The carrier charges itself by parking over a dock whose sprung contacts press up from the floor. Design the contact plate on the carrier's side; there is one for plus and one for minus.

Both sit in an insulating block, 147 × 61 mm, with their centres 80 mm apart on its long axis. The block's sole is 27 mm above the floor, and the seat for the plate is 34 mm above it. Thresholds of 20 mm must pass below. An M8 brass screw through the plate's centre clamps it against a brass sleeve, 12 mm outside, which carries the current up to the cable. The charger gives 80 A at 29 V.

Parking is good to 15 mm in any direction. Keep at least 20 mm between plus and minus. The surface gets wet, and dock contacts rub on it daily. Quantity: 120 a year.

Parking error sets the face. At 56 × 50 mm, a dock contact that lands 15 mm off centre still has 10 mm of copper beyond its middle. With centres 80 mm apart, 24 mm stay between plus and minus.

The plate is 8 mm thick. From its seat at 34 mm it reaches down to 26 mm, 1 mm below the insulating sole, so the dock touches copper first. It still clears a 20 mm threshold by 6 mm. The thickness also takes the M8 countersink, about 4.5 mm deep, and leaves 3.5 mm of straight hole above it. The screw's head lies flush and doesn't catch the dock's contact.

Plain copper carries 80 A easily here; the sleeve behind it, at 1.4 A/mm², is the narrower path. I laser-cut it from plate with 8 mm corners, drill and countersink it, then tumble the edges smooth.

CAD program (CadQuery, mm):

```python
"""Charge contact, drawn upside down: its seat lies on z = 0, and z points down to the floor."""

import cadquery as cq

CLEAR = {3: 3.4, 4: 4.5, 5: 5.5, 6: 6.6, 8: 9, 10: 11}  # ISO 273, medium
CONTACT = (56, 50, 8)


def countersunk(body, places, d):
    """Holes for ISO 10642 screws."""
    return (
        body.faces(">Z")
        .workplane(origin=(0, 0, 0))
        .pushPoints(places)
        .cskHole(CLEAR[d], 2 * 1.12 * d, 90)
    )


contact = (
    cq.Workplane("XY")
    .box(*CONTACT, centered=(True, True, False))
    .edges("|Z")
    .fillet(8)
)
contact = countersunk(contact, [(0, 0)], 8)

result = contact
```
